Design the piece that joins a clamp bar's end to its clamping stud. Datum: the stud's axis in the bar's clamping face; x outwards along the bar, z away from the board.

- Bar: a trapezoidal tube ending at x −16, 38 mm high, 31 mm wide at z 0, flanks leaning in 5°, walls 3 mm. Its clamping wall has a 6 mm hole centred at x −65.
- Stud: M8. The bar must be able to tilt a little on it.
- A nut, 13 mm across flats, reaches up to z 8.4. On it stands a 12.7 mm spring that pushes the plug outwards and is solid at 15.6 mm.
- A cam washer presses on the plug at z 38 with 1,000 N. Its feet stand 27 mm apart across the bar.
- Fitted by hand, without tools, and not to fall out.
- Needed: 20,000 a year.

The cam's force acts 16 mm outside the bar, so the plug is a short cantilever with 1,000 × 16 = 16 N·m at the bar's end. I give it a tongue 56 mm long inside the tube, with 3 mm walls, a roof and a middle spine. With I of about 30,000 mm⁴, the stress is 16,000 × 17 / 30,000 = 9 MPa, easy for 30% glass-filled nylon. The spine runs on into the head, and the tongue's root has a 1 mm fillet.

It is moulded with the draw along the stud. The head is hollow to a 4 mm roof, which leaves the spring 25.6 mm at its shortest. The hole in the roof is a slot, 10.4 × 8.4 mm, long along the bar for the tilt. At the top the head is 26.4 mm wide and fits between the washer's feet.

A spring arm 2 mm thick carries a barb that clicks 0.8 mm into the bar's hole. Bending over 18 mm strains it 1.5 × 2 × 0.8 / 18² = 0.7%.

The part in FreeCAD (millimetres):

```python
"""End plug. Origin on the bolt, in the bar's clamping face; the tongue points to -x."""

import FreeCAD as App
import Part
from FreeCAD import Vector
from math import cos, radians, sin, tan

FINE_DRAFT, DRAFT, CORE_DRAFT = 0.5, 1, 2.5
PLAY = 0.2
BOLT_X = 334
BOLT_CLEAR = 8.4
BAR_END, BAR_HIGH, BAR_BASE, BAR_TAPER, BAR_WALL = 318, 38, 31, 5, 3
PLUG_NOSE, PLUG_BASE, PLUG_R, PLUG_WALL, PLUG_ROOF, PLUG_SLOT = 17, 33, 16, 3, 4, 10.4
TONGUE, TONGUE_PLAY, TONGUE_LEAD = 56, 0.15, 2  # tongue inside the bar
ROOT_LONG, ROOT_R, SPINE, SPINE_END = 29, 1, 2.8, -9  # its root has a fillet, a whole roof and a spine that runs on into the head
CATCH_LONG, CATCH_WIDE, CATCH_THICK, BARB_LONG, BARB_HIGH = 21, 3.5, 2, 3, 0.8  # its spring arm


def rounded(corners):
    """A closed wire through corners, each given as (point, fillet radius)."""
    edges = []
    last = None
    spots = []
    for i, (point, radius) in enumerate(corners):
        back = (corners[i - 1][0] - point).normalize()
        ahead = (corners[(i + 1) % len(corners)][0] - point).normalize()
        half = back.getAngle(ahead) / 2
        reach = radius / tan(half)
        middle = point + (back + ahead).normalize() * (radius / sin(half) - radius)
        spots.append((point + back * reach, middle, point + ahead * reach, radius))
    last = spots[-1][2]
    for start, middle, stop, radius in spots:
        edges.append(Part.LineSegment(last, start).toShape())
        if radius > 0:
            edges.append(Part.Arc(start, middle, stop).toShape())
        last = stop
    return Part.Wire(edges)


def side_prism(points, half):
    """A profile of (x, z) points, extruded from y = -half to y = half."""
    outline = [Vector(x, -half, z) for x, z in points]
    return Part.Face(Part.makePolygon(outline + outline[:1])).extrude(Vector(0, 2 * half, 0))


def bar_outline(inset, x):
    half = BAR_BASE / 2 - inset * (1 + sin(radians(BAR_TAPER))) / cos(radians(BAR_TAPER))
    high = BAR_HIGH - 2 * inset
    top = half - high * tan(radians(BAR_TAPER))
    points = [(-half, inset), (half, inset), (top, inset + high), (-top, inset + high)]
    return rounded([(Vector(x, y, z), 1.5) for y, z in points])


def catch_window():
    """Where the mould reaches down through the tongue to its spring arm."""
    root, arm = BAR_END - BOLT_X - ROOT_LONG, BAR_WALL + TONGUE_PLAY + CATCH_THICK
    x0, x1, wide = root - CATCH_LONG - 1, root - PLAY, CATCH_WIDE + 2
    high = BAR_HIGH - arm
    wires = []
    for z, grow in [(arm, 0), (BAR_HIGH, high * tan(radians(FINE_DRAFT)))]:
        half = wide / 2 + grow
        points = [
            (x0 - grow, -half), (x1 + grow, -half), (x1 + grow, half), (x0 - grow, half), (x0 - grow, -half),
        ]
        wires.append(Part.makePolygon([Vector(x, y, z) for x, y in points]))
    return Part.makeLoft(wires, True, True)


shoulder, slope = BAR_END - BOLT_X, tan(radians(BAR_TAPER))
floor, root, lean = BAR_WALL + TONGUE_PLAY, shoulder - ROOT_LONG, tan(radians(DRAFT))
tip = root - CATCH_LONG


def head_plan(z):
    """The head's outline at height z."""
    x0, x1, half = shoulder + ROOT_R / 2 + z * lean / 2, PLUG_NOSE - z * slope, PLUG_BASE / 2 - z * slope
    nose_r = PLUG_R - z * slope
    corners = [(x0, -half, 0), (x1, -half, nose_r), (x1, half, nose_r), (x0, half, 0)]
    return rounded([(Vector(x, y, z), r) for x, y, r in corners])


def head_room(z):
    """The hollow of the head at height z, notched by the spine."""
    inset = PLUG_WALL + z * slope
    x0, x1, half = shoulder + PLUG_WALL + z * lean, PLUG_NOSE - inset, PLUG_BASE / 2 - inset
    end, spine = SPINE_END + z * lean, SPINE / 2 + z * lean / 2
    nose_r = PLUG_R - inset
    corners = [
        (x0, -half, ROOT_R), (x1, -half, nose_r), (x1, half, nose_r), (x0, half, ROOT_R),
        (x0, spine, ROOT_R), (end, spine, ROOT_R), (end, -spine, ROOT_R), (x0, -spine, ROOT_R),
    ]
    return rounded([(Vector(x, y, z), r) for x, y, r in corners])


def tongue_room(z):
    """The hollow of the tongue at height z, notched by the spine."""
    half, spine = BAR_BASE / 2 - floor - PLUG_WALL - z * slope, SPINE / 2 + z * lean / 2
    x0, x1 = shoulder - TONGUE + PLUG_WALL + z * lean, shoulder - z * lean
    end = root - 2 * PLAY - z * lean
    corners = [
        (x0, -half, ROOT_R), (x1, -half, ROOT_R), (x1, -spine, ROOT_R), (end, -spine, 0),
        (end, spine, 0), (x1, spine, ROOT_R), (x1, half, ROOT_R), (x0, half, ROOT_R),
    ]
    return rounded([(Vector(x, y, z), r) for x, y, r in corners])


def slot_outline(radius, z):
    """The bolt's slot at height z."""
    x = (PLUG_SLOT - BOLT_CLEAR) / 2
    a, b, c, d = Vector(-x, -radius, z), Vector(x, -radius, z), Vector(x, radius, z), Vector(-x, radius, z)
    return Part.Wire([
        Part.LineSegment(a, b).toShape(),
        Part.Arc(b, Vector(x + radius, 0, z), c).toShape(),
        Part.LineSegment(c, d).toShape(),
        Part.Arc(d, Vector(-x - radius, 0, z), a).toShape(),
    ])


plug = Part.makeLoft([head_plan(0), head_plan(BAR_HIGH)], True)
tongue = Part.Face(bar_outline(floor, shoulder - TONGUE)).extrude(Vector(TONGUE + 1, 0, 0))
plug = plug.fuse(tongue)
root_edges = [
    edge
    for face in plug.Faces
    for wire in face.Wires
    if not wire.isSame(face.OuterWire)
    for edge in wire.Edges
]
plug = plug.makeFillet(ROOT_R, root_edges)

end, top = shoulder - TONGUE, BAR_HIGH - floor
end_draft = side_prism(
    [(end - 2, 0), (end, 0), (end + BAR_HIGH * lean, BAR_HIGH), (end - 2, BAR_HIGH)],
    PLUG_BASE,
)
lead_in = side_prism(
    [
        (end - 2 * TONGUE_LEAD, top - 2 * TONGUE_LEAD),
        (end + 2 * TONGUE_LEAD + 2, top + 1),
        (end - 2 * TONGUE_LEAD, top + 1),
    ],
    PLUG_BASE,
)
plug = plug.cut(end_draft).cut(lead_in)

# room for nut and spring
plug = plug.cut(Part.makeLoft([head_room(0), head_room(BAR_HIGH - PLUG_ROOF)], True))
plug = plug.cut(Part.makeLoft([tongue_room(0), tongue_room(BAR_HIGH - floor - PLUG_WALL)], True))

# the barb clicks into the bar's hole
catch = side_prism(
    [
        (root + 1, floor), (root + 1, floor + CATCH_THICK), (tip, floor + CATCH_THICK), (tip, floor),
        (tip + BARB_LONG, BAR_WALL - BARB_HIGH), (tip + BARB_LONG, floor),
    ],
    CATCH_WIDE / 2,
)
plug = plug.fuse(catch).removeSplitter().cut(catch_window())

# slotted, so that the bar can tilt
slot = Part.makeLoft(
    [
        slot_outline(BOLT_CLEAR / 2, BAR_HIGH - PLUG_ROOF),
        slot_outline(BOLT_CLEAR / 2 + PLUG_ROOF * tan(radians(2 * CORE_DRAFT)), BAR_HIGH),
    ],
    True,
    True,
)
result = plug.cut(slot)
Part.show(result)
```
